- Seals a steel door on the rim of an outdoor wiring box.
- Datum: the box's centre. The rim's flat face runs from 238 x 300 mm inside to 292 x 354 mm outside.
- The door's inner face is flat over the same area and stops 4 mm from the rim.
- The door is drawn shut by a small key lock that pulls it in by 2.5 mm at most. A fitter turns it by hand, so the seal should push back with no more than about 100 N in all.
- Rain, dust, sun; -25 °C and up.
- One per door, 300 a year.

The force decides this part. I take closed-cell EPDM foam of the softest grade, which needs 14 kPa for a quarter's squeeze. A strip 6 mm wide round a middle line of 262 x 324 mm has about 6,950 mm², so it pushes back with some 97 N at that squeeze. Twice the width would double that.

But the foam is fitted squeezed by a third, which takes at least 19 kPa and so about 130 N. That would be some 30 N over the limit, so I make the strip 4 mm wide on the same middle line. That gives about 4,630 mm² and some 87 N, with a little room for the foam to stiffen as the air in its cells is squeezed.

It is 6 mm thick and fitted at 4 mm, squeezed by a third. Those 2 mm lie within the lock's pull, and leave something for a door or rim that isn't quite flat.

The line keeps the foam 10 mm from the rim's inner edge and 13 mm from the outer. I die-cut it as one closed frame with rounded corners, so there is no joint to leak, and glue it to the door.

The part in CadQuery (millimetres):

```python
"""Door gasket."""

import cadquery as cq

BOX_W = 262
BOX_H = 324
FOAM = 6
FOAM_W = 4  # narrow, so that the key lock can draw the door shut


def rounded(length, width, t, corner):
    return cq.Workplane("XY").rect(length, width).extrude(t).edges("|Z").fillet(corner)


length = BOX_W
width = BOX_H
across = FOAM_W
t = FOAM

result = rounded(length + across, width + across, t, 8 + across / 2).cut(
    rounded(length - across, width - across, t, 8 - across / 2)
)
```
